The last gear of a toy's drive must turn the axle, yet let go when a child forces a wheel, because the stage before it cannot be driven backwards.

- It sits on an axle hub of 11.4 mm diameter with 12 flutes. Each is 0.4 mm deep and 1 mm wide at the bottom, with flanks 35 degrees from the radius.
- Datum: the face of the hub's collar. A fixed stop stands 4.5 mm from it.
- It is driven by a 15-tooth pinion, module 0.5, 20 degrees, profile shift +0.3, at 13.75 mm between axes, with a ratio of 40 to 15.
- It passes the stalled motor's 0.04 N m without slipping.
- It slips either way by about 0.2 N m, many times over, and takes hold again by itself.
- Greased; 100 rpm; 100,000 a year.

Gear and clutch can be one piece if the gear's own material is the spring. Acetal does both and runs well in grease. The whole shape is a flat profile 4 mm thick, so it moulds between two plain halves.

The 40 teeth have a shift of -0.3, which balances the pinion's and keeps the 13.75 mm centres. Inside the rim, three pads with an 11.5 mm bore centre the gear on its hub. From each pad a finger 1.5 mm thick curves round to a nose in a flute. Outside the fingers, 0.65 mm is free, more than the 0.4 mm that a nose must climb.

With 12 flutes and three fingers, all noses drop in together every 30 degrees. A drag toward a finger's tip also pulls the finger inward, so the flank that takes it is flatter, at 57 degrees against 35. By estimate it slips at 0.10 to 0.12 N m greased and 0.2 N m dry, to be tested.

The model, in FreeCAD:

```python
"""Clutch gear. Rides on the hub by three pads. A sprung finger from each sits in a flute, and ratchets over when a wheel is forced either way.
z = 0 is the middle of the hub. The collar's face is z = 4.2, and the gear lies from 0.1 mm beyond it, toward the stop at z = 8.7."""

from math import acos, cos, pi, radians, sin, tan

import FreeCAD as App
import Part
from FreeCAD import Vector

SLIP = 0.1  # in a slip fit
MODULE, PRESSURE, BACKLASH = 0.5, 20, 0.1
GEAR_TEETH = 40
SHIFT = 0.3
GEAR_X, GEAR_RIM_D = (4.3, 8.3), 16
HUB_BODY_D = 11.4
DETENT_DEPTH = 0.4
DETENT_W = 1
DETENT_FLANK = 35
FINGERS, FINGER_T, PAD_ANGLE, NOSE_ANGLE, NOSE_PRELOAD = 3, 1.5, 30, 90, 0.04
NOSE_W, NOSE_RAMP = 0.6, 57  # the flank toward the finger's root, in degrees from the radius


def both(width, middle=0):
    return middle - width / 2, middle + width / 2


def gear_outline(teeth, shift):
    """Involute teeth, the first on +x."""
    pitch_r, pressure = MODULE * teeth / 2, radians(PRESSURE)
    base_r, tip_r, root_r = pitch_r * cos(pressure), pitch_r + MODULE * (1 + shift), pitch_r - MODULE * (1.25 - shift)
    half = (MODULE * (pi / 2 + 2 * shift * tan(pressure)) - BACKLASH / 2) / (2 * pitch_r) + tan(pressure) - pressure
    start_r = max(base_r, root_r)

    def flank(r, tooth, side):
        roll = acos(min(base_r / r, 1))
        angle = 2 * pi * tooth / teeth + side * (half - tan(roll) + roll)
        return Vector(r * cos(angle), r * sin(angle), 0)

    edges = []
    for k in range(teeth):
        if root_r < start_r:
            edges.append(Part.makeLine(flank(root_r, k, -1), flank(start_r, k, -1)))
        edges.append(Part.Arc(*[flank(r, k, -1) for r in (start_r, (start_r + tip_r) / 2, tip_r)]).toShape())
        edges.append(Part.makeLine(flank(tip_r, k, -1), flank(tip_r, k, 1)))
        edges.append(Part.Arc(*[flank(r, k, 1) for r in (tip_r, (start_r + tip_r) / 2, start_r)]).toShape())
        if root_r < start_r:
            edges.append(Part.makeLine(flank(start_r, k, 1), flank(root_r, k, 1)))
        edges.append(Part.makeLine(flank(root_r, k, 1), flank(root_r, k + 1, -1)))
    return Part.Face(Part.Wire(edges))


def detent(crest):
    """A flute of the hub, on +x."""
    root, reach = HUB_BODY_D / 2 - DETENT_DEPTH, crest - HUB_BODY_D / 2 + DETENT_DEPTH
    half = DETENT_W / 2 + reach * tan(radians(DETENT_FLANK))
    return [(root, -DETENT_W / 2), (crest, -half), (crest, half), (root, DETENT_W / 2)]


def nose(crest):
    """Sits in a flute. A drag toward the finger's tip also draws the finger inward, so the flank that takes it is a flat ramp."""
    *_, outer, (root, edge) = detent(crest)
    return [(root, edge - NOSE_W), (crest, edge - NOSE_W - (crest - root) * tan(radians(NOSE_RAMP))), outer, (root, edge)]


def sector(radii, angles):
    """A piece of a ring, as a face."""
    inner, outer = (Part.makeCircle(r, Vector(0, 0, 0), Vector(0, 0, 1), angles[0], angles[1]) for r in radii)
    start, end = (
        Part.makeLine(*[Vector(r * cos(radians(a)), r * sin(radians(a)), 0) for r in radii]) for a in angles
    )
    return Part.Face(Part.Wire([start, outer, end, inner]))


bore = HUB_BODY_D / 2 + SLIP / 2
finger = (bore + SLIP, bore + SLIP + FINGER_T)
width = GEAR_X[1] - GEAR_X[0]
along = Vector(0, 0, width)

rim = gear_outline(GEAR_TEETH, -SHIFT).extrude(along).cut(Part.makeCylinder(GEAR_RIM_D / 2, width))

pad = sector((bore, GEAR_RIM_D / 2 + 0.5), both(PAD_ANGLE)).extrude(along)
arm = sector(finger, (0, NOSE_ANGLE + 6)).extrude(along)
points = [Vector(x - NOSE_PRELOAD, y, 0) for x, y in nose(finger[0] + SLIP)]
tip = Part.Face(Part.makePolygon(points + points[:1])).extrude(along)
tip.rotate(Vector(0, 0, 0), Vector(0, 0, 1), NOSE_ANGLE)

pieces = [
    piece.rotated(Vector(0, 0, 0), Vector(0, 0, 1), 360 / FINGERS * k)
    for k in range(FINGERS)
    for piece in (pad, arm, tip)
]
gear = rim.multiFuse(pieces).removeSplitter()

result = gear.translated(Vector(0, 0, GEAR_X[0]))
Part.show(result)
```
